- Top panel of a wheeled cradle for an underwater vehicle 2,000 mm long.
- Datum: the vehicle's tail edge for y, centre line for x.
- Seven saddles stand on it, each 870 mm wide and 25 mm thick, centred at y 465, 659, 852, 1,045, 1,239, 1,432 and 1,625. Each is held from below by 6 mm wood screws at x ±330.
- The third and sixth saddles carry 300 kg between them.
- Two boards, 25 mm thick, run lengthwise underneath from x 85 to 435 on each side. They have matching hand access.
- Through the deck, hands must reach ballast discs (54 mm diameter) at x ±173, y 780, 948, 1,106 and 1,178, and fit a weight of 135 mm diameter at x 0, y 948.
- Wet deck, salt spray.
- One a year.

The boards beneath carry the bending, so the deck only has to spread the saddles' feet and tie the two boards together. Plywood of 15 mm is enough. It is sawn to 870 × 2,000 mm, which matches the saddles' width and the vehicle's length.

Access sets the rest. Between saddle faces 168 mm is free. The middle hole is 160 mm, so the 135 mm weight passes with 12 mm all round. On each side, holes of 110 mm serve the discs at 780 and 948. The discs at 1,106 and 1,178 lie only 72 mm apart, so they share one hole of 140 mm at 1,142. A web of 38 mm remains between the middle hole and its neighbours.

All seven openings are round and can be cut with hole saws. Fourteen 6.6 mm holes pass the saddle screws freely, so these pull the saddles down onto the deck. Paint seals the faces and the cut edges.

The part in build123d (millimetres):

```python
"""Cradle deck. The solid's origin is the middle of its underside, 1,000 mm forward of the vehicle's tail edge; the stations below count from that edge, and heights from the vehicle's axis."""

from collections import namedtuple
from build123d import *

SIDES = (-1, 1)  # port, starboard
LENGTH = 2000
SADDLES_Y = (852, 1432)
KEEL_X = 140
KEEL_SCREW_X = 33
TRIM_WELLS_Y = (780, 948, 1106, 1178)
DROP_Y = 948
DROP_HAND_HOLE = 160
CRADLE_WIDTH = 870
CRADLE_TOP = -325
DECK_T = 15
PLY = 25
CRADLE_SADDLES_Y = [SADDLES_Y[0] + (SADDLES_Y[1] - SADDLES_Y[0]) * k / 3 for k in range(-2, 5)]
SADDLE_SCREW_X = 330
HAND_HOLES = ((TRIM_WELLS_Y[0], 110), (TRIM_WELLS_Y[1], 110), (sum(TRIM_WELLS_Y[2:]) / 2, 140))  # station, diameter: under the trim wells
CLEARANCE = {3: 3.4, 4: 4.5, 5: 5.5, 6: 6.6, 8: 9, 10: 11, 16: 17}
SUNK = 0.3  # countersunk heads lie this far under the face
DOWN = (0, 0, -1)
BASE = (Align.CENTER, Align.CENTER, Align.MIN)
Bore = namedtuple("Bore", "place d depth tap thread pitch sink reamed", defaults=(0, 0, 0, 0, False))


def spot(at, out):
    """A place on a face, with z pointing out of it."""
    return Location(Plane(at, z_dir=out))


def lift(z):
    return Pos(0, 0, z)


def seen_from(parent, places):
    return [parent.inverse() * place for place in places]


def plain(places, d, depth, under=0, reamed=False):
    return [Bore(p * lift(-under), d, depth, reamed=reamed) for p in places]


def drill(bores, lofted=False):
    """Cuts the holes, with their threads, countersinks and drill points, from the part being built. Lofted faces are cut with spline tools."""
    tools = []
    for b in bores:
        r = b.d / 2
        mouth = [(b.sink / 2 + 1, 1), (r, r - b.sink / 2)] if b.sink else [(b.tap / 2, 1), (b.tap / 2, -b.thread), (r, -b.thread)] if b.tap else [(r, 1)]
        section = Face(Wire.make_polygon([(x, 0, z) for x, z in [(0, 1), *mouth, (r, -b.depth), (0, -b.depth - 0.6 * r)]]))
        tools.append(Solid.revolve(section, 360, Axis.Z).moved(b.place))
    add([tool.transform_geometry(Matrix()) for tool in tools] if lofted else tools, mode=Mode.SUBTRACT)


SADDLE_SCREWS = [spot((side * SADDLE_SCREW_X, y, CRADLE_TOP - DECK_T - PLY + SUNK), DOWN) for side in SIDES for y in CRADLE_SADDLES_Y]
DECK = Pos(0, LENGTH / 2, CRADLE_TOP - DECK_T)
HAND_BORES = [[Bore(Pos(side * (KEEL_X + KEEL_SCREW_X), y, CRADLE_TOP), d, DECK_T + PLY + 1) for y, d in HAND_HOLES] for side in SIDES]
DECK_BORES = (plain(seen_from(DECK, SADDLE_SCREWS), CLEARANCE[6], DECK_T + 1, PLY - SUNK)
              + [b._replace(place=DECK.inverse() * b.place) for b in sum(HAND_BORES, [Bore(Pos(0, DROP_Y, CRADLE_TOP), DROP_HAND_HOLE, DECK_T + 1)])])
width = CRADLE_WIDTH
length = LENGTH
thickness = DECK_T
bores = DECK_BORES

with BuildPart() as part:
    Box(width, length, thickness, align=BASE)
    drill(bores)

result = part.part
```
